Players tighten each finger strap of a hand exoskeleton with this screw. It stands upright in a rail, turns there without rising, and drives a nut up and down.

Heights are from the rail's top face. The rail is 3 mm thick with a 3 mm hole. Below it a space 7 mm across is free down to −11 mm. The nut is M3 × 0.5 and 5.8 mm long. It must run between +1 mm and +17.5 mm, and it goes on from the top end. A removable knob sits above, with its hub's underside at +17.5 mm and a bore of 2.4 mm, 5.8 mm deep. A set screw grips at +22.3 mm.

The strap presses the screw down on the rail with 11 N. Allow for a sideways knock of 20 N on the knob, at +22.5 mm. Sweaty hands touch it. Make 40 a year.

The knock sets the material. At the thread relief, 2.4 mm thick, 20 N on a 21.5 mm lever gives 430 / 1.36 = 317 MPa. Soft stainless bar would bend, so I turn the screw from quenched and tempered 42CrMo4 and nickel-plate it against sweat.

A collar, 5 mm across and 1 mm high, carries the strap's pull on the rail. Under it a 2.95 mm journal passes through the rail, and a groove of 2.3 mm diameter takes a retaining clip just below, with 0.25 mm of float.

M3 thread runs from 2.5 to 17.5 mm, above a 1.5 mm relief. The nut has to slip over the top end, so the stub for the knob is 2.35 mm, smaller than the nut's thread bore, and plain for its 5.6 mm.

The piece is slender. It is turned from its tip in short lengths, so that the bar stays stiff behind the cut.

CAD program (build123d, mm):

```python
"""Thumbscrew. Its collar, on z = 0, bears on the rail; turning it jacks the buckle up and tightens the strap. Its plain stub passes through the nut."""

from build123d import *

EDGE = 0.3
RAIL_T = 3
KNOB_H = 4
KNOB_Z = 24.5
KNOB_HUB = (6, 3)
JACK_D = 3
JACK_TOP = KNOB_Z - KNOB_H - KNOB_HUB[1]
STUB = (2.35, 5.6)
RELIEF = (2.4, 1.5)
COLLAR = (5, 1)
JOURNAL = (2.95, 4.8)
CLIP_GROOVE = (2.3, 0.8)
CLIP_Z = -RAIL_T - 0.05


def bore(at, along, diameter, depth, mode=Mode.SUBTRACT):
    with Locations(Plane(at, z_dir=along)):
        Cylinder(diameter / 2, depth, align=(Align.CENTER, Align.CENTER, Align.MIN), mode=mode)


def groove(top, diameter, width):
    """The groove for a clip, in a shaft along z."""
    with BuildSketch(Plane.XY.offset(top)) as gap:
        Circle(diameter)
        Circle(diameter / 2, mode=Mode.SUBTRACT)
    extrude(gap.sketch, amount=-width, mode=Mode.SUBTRACT)


UP = (0, 0, 1)
DOWN = (0, 0, -1)

with BuildPart() as screw:
    bore((0, 0, 0), DOWN, *JOURNAL, Mode.ADD)
    bore((0, 0, 0), UP, *COLLAR, Mode.ADD)
    bore((0, 0, COLLAR[1]), UP, *RELIEF, Mode.ADD)
    bore((0, 0, JACK_TOP), DOWN, JACK_D, JACK_TOP - COLLAR[1] - RELIEF[1], Mode.ADD)  # M3
    bore((0, 0, JACK_TOP), UP, *STUB, Mode.ADD)
    chamfer(screw.faces().sort_by(Axis.Z)[-1].edges(), EDGE)
    groove(CLIP_Z, *CLIP_GROOVE)

result = screw.part
```
